- The straight part of a robot's forearm, between the roll drive and the wrist.
- Datum: face of the roll drive's hub, on the roll axis. The wrist's face is parallel to it, at 272 mm.
- Both faces: a centring recess 88 mm across and 4 mm deep, twelve M5 threads on a 107 mm circle, and a 4 mm dowel at radius 53.5. Looking squarely at either neighbour's face, one thread is at the top and the dowel 15° to its left. Hub 122 mm across, wrist neck 118 mm.
- The screws can be reached only from beside the tube.
- Four leads run through loosely and twist by half a turn each way, so the inside must be smooth and open.
- Bending up to 258 N m, twist up to 98 N m. Deflection shows at the tool, and mass loads the elbow's drive.
- 300 a year, painted, indoors.

Stiffness for little mass asks for the largest tube that the screws allow. The M5 heads reach in to radius 49.25, and a driver needs air beside them. I make the tube 92 mm outside, with a 94 mm collar at each flange, which leaves 2.25 mm beside the heads.

With a 78 mm bore the wall is 7 mm, which casts well over this length. At 258 N m the stress is 258,000 / 36,900 = 7 MPa, so strength is no concern. The wide bore gives the leads all the room they need. Sharp edges at its ends could cut the leads as they are pulled through, so each has a 0.5 mm chamfer.

Tube and flanges are one casting in A356, made lying round a core. Each end is turned in one chucking, so spigot and face are true to each other. The flanges are 7 mm thick and as wide as their neighbours. Spigots 3 mm long, with 0.15 mm of play, centre the tube, and the dowel holes keep the wrist's angle when it has been off.

CAD program (CadQuery, mm):

```python
"""Forearm tube: z runs from the hub's face to the wrist, and y points to the top."""

import math
import cadquery as cq

STOCK = 3  # length of the taper from each collar to the tube
LEAD = 0.5  # lead-in chamfer of seats and spigots
BREAK = 0.5  # chamfer of the flanges' rims, and of the bore's ends, where the leads are pulled through
SLIP = 0.02
CLEARANCE = {3: 3.4, 4: 4.5, 5: 5.5, 6: 6.6, 8: 9, 10: 11}


def polar(r, angle):
    return r * math.cos(math.radians(angle)), r * math.sin(math.radians(angle))


def ring(d, count, start=0):
    return [polar(d / 2, start + 360 * k / count) for k in range(count)]


SPIGOT = 3  # how far the tube enters the recess at each end
FOREARM = 650
HUB_FACE = -156
TUBE_D, TUBE_BORE, TUBE_FLANGE, NECK_D, TUBE_FLANGE_T, TUBE_SPIGOT = 92, 78, 122, 118, 7, 88
TUBE_COLLAR, TUBE_PLAY = (94, 3), 0.15
TUBE_SCREWS, TUBE_PIN = ring(107, 12), [polar(53.5, 105)]
NECK_END = 222
TUBE_L = FOREARM - NECK_END + HUB_FACE


def drill(z, spots, d):
    """Cutters for through holes in the flange whose lower face is at z."""
    return (
        cq.Workplane("XY", origin=(0, 0, z - 0.5))
        .pushPoints(spots)
        .circle(d / 2)
        .extrude(TUBE_FLANGE_T + 1)
    )


r, spigot, collar, root = TUBE_D / 2, (TUBE_SPIGOT - TUBE_PLAY) / 2, TUBE_COLLAR[0] / 2, TUBE_FLANGE_T + TUBE_COLLAR[1]
low, high = ([(TUBE_BORE / 2, BREAK - SPIGOT), (TUBE_BORE / 2 + BREAK, -SPIGOT), (spigot - LEAD, -SPIGOT), (spigot, LEAD - SPIGOT), (spigot, 0), (d / 2 - BREAK, 0), (d / 2, BREAK),
              (d / 2, TUBE_FLANGE_T - BREAK), (d / 2 - BREAK, TUBE_FLANGE_T), (collar, TUBE_FLANGE_T), (collar, root), (r, root + STOCK)] for d in (TUBE_FLANGE, NECK_D))

tube = (
    cq.Workplane("XZ")
    .polyline(low + [(x, TUBE_L - z) for x, z in high[::-1]])
    .close()
    .revolve(360, (0, 0, 0), (0, 1, 0))
)
for z, pin in ((0, TUBE_PIN), (TUBE_L - TUBE_FLANGE_T, [(-x, y) for x, y in TUBE_PIN])):
    tube = tube.cut(drill(z, TUBE_SCREWS, CLEARANCE[5])).cut(drill(z, pin, 4 + SLIP))

result = tube
```
